Four wheels carry the head of a palletiser along two rails. You are designing the wheel only.

- Rail: bare stainless tube, 60 mm wide, 4 mm wall, top corners rounded to 8 mm. Lugs on its outer side come up to 20 mm below its top.
- Axle: fixed, 38 mm above the rail's top. It carries two 6004 ball bearings (20 × 42 × 12 mm), 65 mm apart over their outer faces and centred over the rail.
- Beside the rail's middle line there is a plate 38.5 mm away on one side, and moving clearance ends at 45 mm on the other.

The head with its load weighs 377 kg. If the rails are uneven, two wheels may carry it all, 1.85 kN each. Speed is 0.68 m/s, back and forth all day. The wheels also steer the head. The hall is damp and dusty, and the rails must stay free of grease. 120 wheels a year; there is no budget for a mould.

The rail is thin, bare and dry, so I want a wheel that runs without grease and does not score it. Acetal does that and takes up little water. At 120 a year without a mould, the wheel is turned from bar in two chuckings.

The axle's height gives a tread of 76 mm. Flanges of 96 mm reach 10 mm down the rail: past its 8 mm corners to the flat sides, and still 10 mm above the lugs. They stand 63 mm apart, which leaves 1.5 mm of play on each side of the rail. With 5 mm flanges the wheel is 73 mm wide and clears the plate by 2 mm.

Each end has a bearing seat bored to 41.9 mm, a 0.1 mm press fit, and 16 mm deep. That sinks the bearings 4 mm and puts them 65 mm apart as asked. Between them a 36 mm bore leaves a shoulder for both outer rings. There is 17 mm of acetal between seat and tread.

The part in CadQuery (millimetres):

```python
"""Wheel."""

import cadquery as cq

RAIL = (60, 120)
WHEEL_D = 76
WHEEL_FLANGE = (96, 5)
FLANGE_PLAY = 1.5
WHEEL_W = RAIL[0] + 2 * FLANGE_PLAY + 2 * WHEEL_FLANGE[1]
BEARING = (20, 42, 12)
BEARING_SUNK = 4
SEAT_GRIP = 0.1
WHEEL_BORE = 36


def bearing_seats(wide):
    """Half section of a bore with a 6004 seat at each end, from the top down."""
    seat, deep, land = (BEARING[1] - SEAT_GRIP) / 2, BEARING_SUNK + BEARING[2], WHEEL_BORE / 2
    return [(seat + 0.5, wide), (seat, wide - 0.5), (seat, wide - deep), (land, wide - deep), (land, deep), (seat, deep), (seat, 0.5), (seat + 0.5, 0)]


(flange, t), tread, wide = WHEEL_FLANGE, WHEEL_D / 2, WHEEL_W
result = (
    cq.Workplane("XZ")
    .polyline([(flange / 2 - 1, 0), (flange / 2, 1), (flange / 2, t), (tread, t), (tread, wide - t), (flange / 2, wide - t), (flange / 2, wide - 1),
               (flange / 2 - 1, wide), *bearing_seats(wide)])
    .close()
    .revolve(360, (0, 0, 0), (0, 1, 0))
)
```
